Please design the wire-side block for eight punch-down terminals of a patch panel, four pairs in a row. Datum: the board's rear face at the block's centre.

- Terminals at 3.81 mm pitch, pushed in from below: blades 3.1 x 0.4 mm, 11 mm high, with barbs 3.25 mm across, 1 mm above the board. The tines spread as the wire enters. Wires lie across the row and should stop 7.8 mm up.
- Blocks stand end to end at 31.6 mm pitch. The board ends 4.5 mm from the row's centre.
- A cover behind the board has an opening 7.5 mm wide along the row. Its rim sits 1.5 mm above the board and should hold the block down.

The installer separates twisted pairs by hand, then drives 22 to 26 AWG wire with a 110 tool, up to 150 N, which also trims the end. The loaded block is wave-soldered from the board's far side. V-0; 1.2 million a year.

White polycarbonate V0 stands the solder wave better than ABS, and wire colours show well against it. The block is injection moulded with pockets straight through, so no slide is needed.

A foot 9 mm wide and 1.5 mm high goes under the cover's rim, and the 7 mm body passes its opening. At 31.2 mm long, the block leaves 0.4 mm to the next.

Pointed teeth, 13.8 mm high, part the two wires of each pair. Flat teeth at 12 mm stand between pairs. The wire slots narrow from 0.9 to 0.75 mm to pinch the insulation, and end at 7.8 mm. The teeth are 4.8 mm thick, which leaves a ledge about 1 mm wide on each side at the same height, where the tool's knife cuts.

The seats are 3.15 mm wide, so each barb bites 0.05 mm, and a funnel below leads the blades in. Higher up, the pocket lets the tines spread about 0.3 mm, then backs them.

The model, in CadQuery:

```python
"""IDC block."""

from math import radians, tan
import cadquery as cq

DRAFT = 0.5
FUNNEL_H, FUNNEL_ANGLE = 0.3, 30  # lead-ins for the terminals
WAYS = 8
IDC_PITCH = 3.81
BLOCK_L, BLOCK_W, TEETH_W, FOOT_W, FOOT_H, SEAT_H = 31.2, 7, 4.8, 9, 1.5, 2.2
WIRE_SLOT, WIRE_MOUTH, WIRE_FLOOR, TOOTH_H, POINT_H, LEAD_IN = 0.75, 0.9, 7.8, 12, 13.8, 0.6
TOOL_ROOM, TINE_ROOM, BLADE_SEAT, FUNNEL = (2, 2.4), (3.4, 0.7), (3.15, 0.45), (3.4, 0.8)


def row(count, pitch):
    return [(i - (count - 1) / 2) * pitch for i in range(count)]


WAY_XS = row(WAYS, IDC_PITCH)


def from_rear(places, width, height, rear, front):
    """Drafted blocks that narrow toward the front."""
    return (
        cq.Workplane("XY", origin=(0, 0, rear))
        .workplane(invert=True)
        .pushPoints(places)
        .rect(width, height)
        .extrude(rear - front, taper=DRAFT)
    )


WIRE_GAP = [(-WIRE_SLOT / 2, WIRE_FLOOR), (WIRE_SLOT / 2, WIRE_FLOOR), (WIRE_MOUTH / 2, TOOTH_H - LEAD_IN),
            (WIRE_MOUTH / 2 + LEAD_IN, TOOTH_H), (IDC_PITCH, TOOTH_H), (IDC_PITCH, POINT_H),
            ((LEAD_IN - IDC_PITCH) / 2, POINT_H), (-WIRE_MOUTH / 2, TOOTH_H - LEAD_IN)]
LEDGE = [(TEETH_W / 2, WIRE_FLOOR), (BLOCK_W, WIRE_FLOOR), (BLOCK_W, POINT_H),
         (TEETH_W / 2 - (POINT_H - WIRE_FLOOR) * tan(radians(DRAFT)), POINT_H)]

block = (
    cq.Workplane("XY")
    .box(BLOCK_L, FOOT_W, FOOT_H, centered=(True, True, False))
    .faces(">Z")
    .workplane()
    .rect(BLOCK_L, BLOCK_W)
    .extrude(POINT_H - FOOT_H, taper=DRAFT)
)

ledge = cq.Workplane("YZ").polyline(LEDGE).close().extrude(BLOCK_L, both=True)
block = block.cut(ledge).cut(ledge.mirror("XZ"))

# a pointed tooth parts each pair; flat teeth stand between pairs
wire_gap = cq.Workplane("XZ").polyline(WIRE_GAP).close().extrude(FOOT_W, both=True)
for x in WAY_XS[1::2]:
    gap = wire_gap.translate((x, 0, 0))
    block = block.cut(gap).cut(gap.mirror("YZ"))

for size in (TOOL_ROOM, TINE_ROOM):
    block = block.cut(from_rear([(x, 0) for x in WAY_XS], *size, POINT_H, SEAT_H))

# seats for the terminals' barbs
seats = cq.Workplane("XY").rarray(IDC_PITCH, 1, WAYS, 1).rect(*BLADE_SEAT).extrude(SEAT_H)
funnels = (
    cq.Workplane("XY")
    .rarray(IDC_PITCH, 1, WAYS, 1)
    .rect(*FUNNEL)
    .extrude(FUNNEL_H, taper=FUNNEL_ANGLE)
)

result = block.cut(seats).cut(funnels)
```
